- 4,000 a year, two for each small quadcopter.
- It holds the top deck above the bottom plate just behind the camera.
- Measured from the bottom plate's upper face, the deck's underside lies 24.4 mm up.
- An M2 screw enters from below and reaches 3.6 mm into the part. Another enters from above and reaches 3.9 mm.
- The deck's payload presses down with 8 N in a hard climb; take it all on one post. Crashes add knocks from the side.
- Both battery leads are tied to one of the posts.
- Motor wires pass close by, so keep it under 5 mm across.
- It must be possible to hold the post while either screw is tightened.

Two screws turn against this post, so it needs flats. A hexagon 4 mm across flats gives a spanner its grip and measures 4.6 mm across the corners, inside the 5 mm limit.

I turn it from 7075 aluminium, 24.4 mm long, with both end faces chamfered 0.4 mm. Each end has a blind M2 thread 5 mm deep, drilled to 6.3 mm for the tap. The screws reach 3.9 mm at most, so neither bottoms. Some 11 mm in the middle stays solid, which a hole right through would give away.

At the thread the wall is 1 mm under each flat. The section there is 13.9 − 3.1 = 10.7 mm², so 8 N means less than 1 MPa. Side knocks and the wall round the thread govern the size, not the payload.

CAD program (CadQuery, mm):

```python
"""Long standoff."""

from math import cos, radians, tan
import cadquery as cq

M2 = 2
M2_CORE = 1.6
TAP_DEPTH, TAP_DRILL_DEPTH = 5, 6.3  # blind holes
SOLE_T = 2
PLATE_T = 2.4
ARM_T = 3.5
SHORT_STANDOFF = 18.5
BOTTOM_Z = SOLE_T
ARM_Z = BOTTOM_Z + PLATE_T
MIDDLE_Z = ARM_Z + ARM_T
BAY_Z = MIDDLE_Z + PLATE_T
TOP_Z = BAY_Z + SHORT_STANDOFF
LONG_STANDOFF = TOP_Z - ARM_Z
STANDOFF_AF, STANDOFF_CHAMFER = 4, 0.4
STANDOFF_D = STANDOFF_AF / cos(radians(30))  # across the corners


def turned(profile):
    """A solid of revolution about z through points (diameter, z)."""
    return (
        cq.Workplane("XZ")
        .polyline([(d / 2, z) for d, z in profile])
        .close()
        .revolve(360, (0, 0, 0), (0, 1, 0))
    )


def tapped_hole():
    """A blind M2 hole from z = 0 downward, with its tap drill."""
    point = M2_CORE / 2 / tan(radians(70))
    return turned([(0, 0), (M2, 0), (M2, -TAP_DEPTH), (M2_CORE, -TAP_DEPTH), (M2_CORE, -TAP_DRILL_DEPTH), (0, -TAP_DRILL_DEPTH - point)])


length = LONG_STANDOFF

end = STANDOFF_D - 2 * STANDOFF_CHAMFER
result = (
    cq.Workplane("XY")
    .polygon(6, STANDOFF_D)
    .extrude(length)
    .intersect(turned([(0, 0), (end, 0), (end + 2, 1), (end + 2, length - 1), (end, length), (0, length)]))
    .cut(tapped_hole().translate((0, 0, length)))
    .cut(tapped_hole().rotate((0, 0, 0), (1, 0, 0), 180))
)
```
